An operator looks through this pane into a chamber where wafers are ground under water jets. It is fitted behind a steel door. All sizes count from the window's middle.

- Window: 167 x 562 mm, with 50 mm corner radii.
- Studs: four M4 at (±58.5, ±292), standing 8.5 mm out of the sheet, with flange nuts 10 mm across.
- Room: a perforated field begins 308 mm above the middle, a door stile 114 mm to the right, and the door's flange 132 mm to the left.
- It must stay clear, turn back spray and survive a knock or a flying chip of silicon.
- Temperature may change by 30 K.
- 40 a year.

Glass could break under a knock, so the pane is 3 mm polycarbonate. It is routed from sheet, which gives outline and holes in one set-up without tooling.

At 183 x 606 mm it laps the window by 8 mm at the sides. Top and bottom lap by 22 mm, because the studs are there: 11 mm remains from each hole's centre to the edge. The top edge stops 5 mm below the perforated field. Corners have a 6 mm radius.

Polycarbonate grows more than steel, by about 53 millionths per kelvin. Over the 584 mm between the studs, 30 K makes 0.9 mm, or under 0.5 mm at each end. The holes are 5.5 mm for 4 mm studs, which gives 0.75 mm all round, so the pane can move without pulling on them.

The part in CadQuery (millimetres):

```python
"""Narrow pane."""

import cadquery as cq

PANE, PANE_LAP, STUD_OUT = 3, (16, 44), 11
NARROW_WINDOW = ((-238, 1203), (167, 562))

size = NARROW_WINDOW[1]

glazing = (
    cq.Workplane("XY")
    .box(size[0] + PANE_LAP[0], size[1] + PANE_LAP[1], PANE, centered=(True, True, False))
    .edges("|Z")
    .fillet(6)
    .faces(">Z")
    .workplane(origin=(0, 0, PANE))
    .rarray(size[0] - 2 * 25, size[1] + 2 * STUD_OUT, 2, 2)
    .hole(5.5)
)

result = glazing
```
